Instruments and their guard ride on the rear of a telescopic boom, on top of its outer tube. Another tube slides inside, so no screw may enter that space and no water may get in.

From the boom's pivot, forward, and from its middle plane, to the right:
- Tube: 140 mm wide, 6 mm wall, corners of 12 mm radius; steel, welded structure.
- Vacuum block: M6 at −275 and −65, on the middle. It reaches back to −285.
- Angle sensor: M6 at 2 and 78, both 25 mm to the left.
- Length sensor: M6 at 130, 50 mm to each side. It reaches forward to 168.
- Guard: M6 at −250 and −90, 51 mm to the left.
- Screws reach up to 7 mm below the units' feet.
- Free room: 140 mm wide, from −340 to 230.
- Units weigh 3.2 kg together, and their guard 2.3 kg. 120 a year.

Threads straight in the tube's wall would break both rules, so the units get a plate of their own, welded on top of the tube. It is laser-cut from S355, tapped, and painted with the boom.

The thickness follows from the screws: they reach 7 mm down, and 8 mm of plate keeps their ends off the tube. Eight M6 threads hold all four items, which share one flat face, so the angle sensor is true to the boom without packing.

The plate is 120 mm wide, which leaves 10 mm a side to the tube's edge for the weld. The tube's flat top is only 116 mm wide, so each long edge stands 2 mm over the rounded corner. The gap there is 0.2 mm, which a fillet weld bridges. It runs from −290 to 172 mm, 4 to 5 mm past the outermost instruments. The load of 5.5 kg plays no part in its size.

The model, in FreeCAD:

```python
"""Sensor plate."""

import FreeCAD as App
import Part
from FreeCAD import Vector

GAUGE_BLOCK = ((0, -170), (0, 105))
TAIL_GUARD_SCREWS = [(-51, -250), (-51, -90)]
INCLINOMETER = ((-25, 40), (0, 38))
DRAW_WIRE = ((0, 130), (50, 0))
SENSOR_PLATE_T = 8


def oblong(x0, x1, y0, y1, t, r):
    """A plate of thickness t on the XY plane, its corners rounded by r."""
    box = Part.makeBox(x1 - x0, y1 - y0, t, Vector(x0, y0, 0))
    corners = [e for e in box.Edges if e.BoundBox.ZLength > t / 2]
    return box.makeFillet(r, corners)


def feet(unit):
    """The screws of a unit, on the plate that carries it."""
    (x, y), (dx, dy) = unit
    return sorted({(x + sx * dx, y + sy * dy) for sx in (-1, 1) for sy in (-1, 1)})


def holes(points, d, depth=80):
    """Cutters for holes through what lies within depth of the XY plane."""
    return [Part.makeCylinder(d / 2, 2 * depth, Vector(x, y, -depth)) for x, y in points]


plate = oblong(-60, 60, -290, 172, SENSOR_PLATE_T, 6)
plate = plate.cut(holes(feet(GAUGE_BLOCK) + feet(INCLINOMETER) + feet(DRAW_WIRE) + TAIL_GUARD_SCREWS, 6))

result = plate
Part.show(result)
```
